At each end of a stepper motor's rotor, a gap of 1.5 mm between the magnetised iron core and the ball bearing has to be held. The part sits on a 5 mm shaft and turns with it. On one side it bears on the core's flat end, whose bore is 7.04 mm; on the other it meets the bearing's inner ring, 8.5 mm across, and must not touch the shield beyond.

Up to 35 N passes along the shaft through it, and it serves as the stop when the bearing is pressed on. Magnetic flux should not find a way through it into the bearing. The part is pushed on from the shaft's end. With two in a motor, 200,000 are needed a year.

A steel washer would do the spacing but lead flux into the bearing, so I mould a ring in glass-filled nylon, which is non-magnetic and stiff enough to act as a stop.

It is 1.5 mm thick, as the gap asks. The outside is 8 mm, between its two limits: wider than the core's 7.04 mm bore, so it lands on iron, and narrower than the 8.5 mm inner ring, so it stays off the shield. The contact with the core is narrow, under half a millimetre all round, but about 11 mm² for 35 N is only some 3 MPa.

The bore is 5.2 mm, loose enough to slide over the shaft. A 0.3 mm chamfer on the face that goes on first helps it find the shaft's end. That face is also the wider one: the outside has 1° of draft and the bore 0.5°, so a simple two-part mould releases it.

The model, in FreeCAD:

```python
"""Spacer. z = 0 is the face that goes onto the shaft first."""

from math import radians, tan
import FreeCAD as App
import Part
from FreeCAD import Vector

lead_in = 0.3
draft_out = 1
spacer_d, spacer_bore, spacer_t = 8, 5.2, 1.5
liner_draft = 0.5


def lean(height, draft):
    return height * tan(radians(draft))


part = Part.makeCone(spacer_d / 2, spacer_d / 2 - lean(spacer_t, draft_out), spacer_t)
bore = Part.makeCone(spacer_bore / 2 + lean(spacer_t, liner_draft), spacer_bore / 2, spacer_t)
part = part.cut(bore)

bottom_circles = [e for e in part.Edges if isinstance(e.Curve, Part.Circle) and abs(e.CenterOfMass.z) < 1e-4]
bore_edge = min(bottom_circles, key=lambda e: e.Curve.Radius)
part = part.makeChamfer(lead_in, [bore_edge])

result = part
Part.show(result)
```
